- Job: bolts a 200 W servo motor to its machine and holds the front bearing.
- Datum: mounting face, on the shaft axis; distances run rearward.
- Machine: 60 mm square flange, pilot 50 h7 standing 3 mm forward, four M5 screws on a 70 mm circle, with 8.5 mm heads fitted from behind.
- Bearing: 35 mm outside, 11 wide, front face at 0.4. A wave washer (34.6 / 29 mm, 1.2 high when loaded, 60 N) pushes it rearward. The inner ring, 21.4 across, turns.
- Stator frame: joint face at 12; its spigot is 55.97 across and 2.4 long, with a 56 x 1 O-ring. The potted winding, 30 to 53 across, begins at 11.9.
- Four M3 tie screws at (26.8, 16.5) and its quarter turns. Heads and washers, 3.5 high together, must stay below the mounting face.
- Load: 436 N radial at the bearing.
- Sealed joint to the frame; 200,000 a year.

The bearing seat, pilot and frame joint must share one axis, while the rest is only walls. At 200,000 a year that suits an A380 die casting, turned from both sides, drilled and painted.

The flange is 6 mm thick. Behind it the corners are relieved with R6, which clears the M5 heads by about 0.9 mm. The tie screws sit in notches 3.8 mm deep, so their 3.5 mm stack ends 0.3 mm below the mounting face.

The bearing's boss is 40.6 mm across, leaving 2.8 mm of wall round the 35 mm seat, and four ribs tie it to the outer wall. It ends at 11 mm, 0.9 mm short of the winding. The seat runs forward to -0.8 mm, which gives the wave washer its 1.2 mm. The 25 mm shaft opening leaves a shoulder for the washer and clears the inner ring.

A 56 mm register centres the frame. The 57.6 mm gland beside it squeezes the O-ring's cord to 0.815 mm.

CAD program (build123d, mm):

```python
"""Front bracket."""

import math
from functools import cache
from build123d import *

SIDE = 60
RELIEF, RELIEF_R, EDGE_R = 19.4, 6, 1  # half width of the flats; the corner reliefs clear the M5 mounting bolts
FRAME_FROM = 12
DRAFT = 1
PIN_DRAFT = 3
STOCK = 0.4  # left on cast faces that are machined
BREAK, CAST_R = 0.3, 0.6  # lead-in chamfers; inside corners of castings and mouldings
FLANGE_T, FLANGE_R = 6, 4.5
PILOT_D, PILOT_H = 50, 3
MOUNT_CIRCLE, MOUNT_D = 70, 5.5
OPENING_D = 25
PILOT_HOLE_CIRCLE, PILOT_HOLE_D, PILOT_HOLE_DEPTH = 37, 2.6, 1.4
TIE_AT = (26.8, 16.5)
NOTCH_W, NOTCH_DEPTH = 6.8, 3.8
CLEARANCE = {2: 2.4, 3: 3.4}
REGISTER_D = 56
REGISTER_DEPTH = 2.5
GLAND_D = 57.6
GLAND_DEPTH = 1.25
FRONT_BEARING = (15, 35, 11, 21.4)
FRONT_BEARING_AT = 0.4
SEAT_FIT = 0.01  # k6 on the shaft, H7 in the brackets
WAVE_HIGH = 1.2
WAVE_SEAT = FRONT_BEARING_AT - WAVE_HIGH
FRONT_BOSS_D, FRONT_BOSS_TO, FRONT_POCKET_D, FRONT_FLOOR = 40.6, 11, 53.2, 2.5
RIB_W, RIB_TO = 2, 8.5


def tan(degrees):
    return math.tan(math.radians(degrees))


def polar(radius, degrees):
    return radius * math.cos(math.radians(degrees)), radius * math.sin(math.radians(degrees))


def pinwheel(point):
    x, y = point
    return [(x, y), (-y, x), (-x, -y), (y, -x)]


def level(z):
    return Plane.XY.offset(z)


def turned(points, round_at=(), radius=0):
    """A solid of revolution about z through (radius, z) points; those listed by index are rounded."""
    with BuildPart(mode=Mode.PRIVATE) as solid:
        with BuildSketch(Plane.XZ) as section:
            with BuildLine():
                Polyline(*points, close=True)
            make_face()
            if round_at:
                fillet([section.vertices().sort_by_distance(points[i])[0] for i in round_at], radius)
        revolve(axis=Axis.Z)
    return solid.part


def edges_at(builder, z):
    """The edges that lie in one level."""
    return builder.edges().filter_by(lambda e: abs(e.center().Z - z) < 0.001 and e.bounding_box().size.Z < 0.001)


def register(face, way):
    """The room for a spigot and its O-ring, behind a joint face."""
    r, gland = REGISTER_D / 2, GLAND_D / 2
    steps = [(gland + BREAK, -1), (gland + BREAK, 0), (gland, BREAK), (gland, GLAND_DEPTH), (r + 0.15, GLAND_DEPTH), (r, GLAND_DEPTH + 0.15), (r, REGISTER_DEPTH), (25, REGISTER_DEPTH), (25, -1)]
    return turned([(radius, face + way * depth) for radius, depth in steps])


@cache
def body_outline():
    with BuildSketch(mode=Mode.PRIVATE) as outline:
        Rectangle(SIDE, SIDE)
        with GridLocations(2 * RELIEF + SIDE, 2 * RELIEF + SIDE, 2, 2):
            RectangleRounded(SIDE, SIDE, RELIEF_R, mode=Mode.SUBTRACT)
        fillet([v for v in outline.vertices() if max(abs(v.X), abs(v.Y)) > SIDE / 2 - 0.01], EDGE_R)
    return outline.sketch


MOUNT_HOLES = pinwheel(polar(MOUNT_CIRCLE / 2, 45))


@cache
def screw_notches():
    """Four pockets for the tie screws' heads, open to the flange's edge."""
    with BuildPart(mode=Mode.PRIVATE) as notches:
        with BuildSketch(level(-STOCK)):
            with PolarLocations(0, 4):
                with Locations(TIE_AT):
                    Circle(NOTCH_W / 2)
                    Rectangle(SIDE / 2 + 0.6 - TIE_AT[0], NOTCH_W, align=(Align.MIN, Align.CENTER))
        extrude(amount=NOTCH_DEPTH + STOCK, taper=PIN_DRAFT)
    return notches.part


@cache
def front_casting():
    mouth, step = FRAME_FROM + STOCK, FRAME_FROM - REGISTER_DEPTH + STOCK
    boss, pocket, bore = FRONT_BOSS_D / 2, FRONT_POCKET_D / 2, FRONT_BEARING[1] / 2 - STOCK
    lean = (FRONT_BOSS_TO - FRONT_FLOOR) * tan(PIN_DRAFT)
    with BuildPart() as casting:
        with BuildSketch(level(-STOCK)):
            RectangleRounded(SIDE, SIDE, FLANGE_R)
        extrude(amount=FLANGE_T + STOCK, taper=DRAFT)
        with BuildSketch(level(-STOCK)):
            add(body_outline())
        extrude(amount=mouth + STOCK, taper=DRAFT)
        with BuildSketch(level(-STOCK)):
            Circle(PILOT_D / 2 + STOCK + 0.1)
        extrude(amount=STOCK - PILOT_H, taper=PIN_DRAFT)
        fillet(edges_at(casting, -STOCK).sort_by(SortBy.LENGTH)[-1], CAST_R)
        # Room round the bearing boss, with four ribs
        add(turned([(0, mouth), (REGISTER_D / 2 - STOCK, mouth), (REGISTER_D / 2 - STOCK - 0.15, step), (pocket, step), (pocket - lean, FRONT_FLOOR), (boss + lean, FRONT_FLOOR), (boss, FRONT_BOSS_TO),
                    (bore, FRONT_BOSS_TO), (bore - 0.4, WAVE_SEAT + STOCK), (OPENING_D / 2 - STOCK, WAVE_SEAT + STOCK), (OPENING_D / 2 - STOCK - 0.2, -PILOT_H), (0, -PILOT_H)], (2, 4, 5, 8), CAST_R), mode=Mode.SUBTRACT)
        with BuildSketch(level(FRONT_FLOOR - 0.5)):
            with PolarLocations((boss + pocket) / 2, 4, 45):
                Rectangle(pocket - boss + 2, RIB_W + 0.7)
        extrude(amount=RIB_TO - FRONT_FLOOR + 0.5, taper=PIN_DRAFT)
        fillet(casting.edges(Select.NEW), 0.5)
        add(screw_notches(), mode=Mode.SUBTRACT)
        with BuildSketch(level(-PILOT_H)):
            with PolarLocations(PILOT_HOLE_CIRCLE / 2, 4, 45):
                Circle(PILOT_HOLE_D / 2)
        extrude(amount=PILOT_HOLE_DEPTH, taper=2 * PIN_DRAFT, mode=Mode.SUBTRACT)
        # Cored leads for the drills
        with BuildSketch(level(FLANGE_T)):
            with Locations(MOUNT_HOLES):
                Circle(MOUNT_D / 2 - 0.2)
        extrude(amount=-FLANGE_T - STOCK, taper=PIN_DRAFT, mode=Mode.SUBTRACT)
        with BuildSketch(level(mouth)):
            with Locations(pinwheel(TIE_AT)):
                Circle(CLEARANCE[3] / 2 - 0.05)
        extrude(amount=NOTCH_DEPTH - mouth, taper=2.5, mode=Mode.SUBTRACT)
    return casting.part


pilot, opening, bore = PILOT_D / 2 - 0.005, OPENING_D / 2, (FRONT_BEARING[1] + SEAT_FIT) / 2
with BuildPart() as bracket:
    add(front_casting())
    # Mounting face and pilot
    add(turned([(SIDE, 0), (pilot, 0), (pilot, BREAK - PILOT_H), (pilot - BREAK, -PILOT_H), (pilot - BREAK, -4), (SIDE, -4)]), mode=Mode.SUBTRACT)
    # Joint face, register, bearing seat and shaft opening
    split(bisect_by=level(FRAME_FROM), keep=Keep.BOTTOM)
    add(register(FRAME_FROM, -1), mode=Mode.SUBTRACT)
    add(turned([(0, FRONT_BOSS_TO), (bore + 0.5, FRONT_BOSS_TO), (bore, FRONT_BOSS_TO - 0.5), (bore, WAVE_SEAT), (opening, WAVE_SEAT), (opening, 0.5 - PILOT_H), (opening + 0.5, -PILOT_H), (0, -PILOT_H)]), mode=Mode.SUBTRACT)
    with Locations(Plane.YX):
        with Locations(MOUNT_HOLES):
            CounterSinkHole(MOUNT_D / 2, MOUNT_D / 2 + BREAK, FLANGE_T + 0.01, 90)
    with Locations(pinwheel(TIE_AT)):
        Hole(CLEARANCE[3] / 2)

result = bracket.part
```
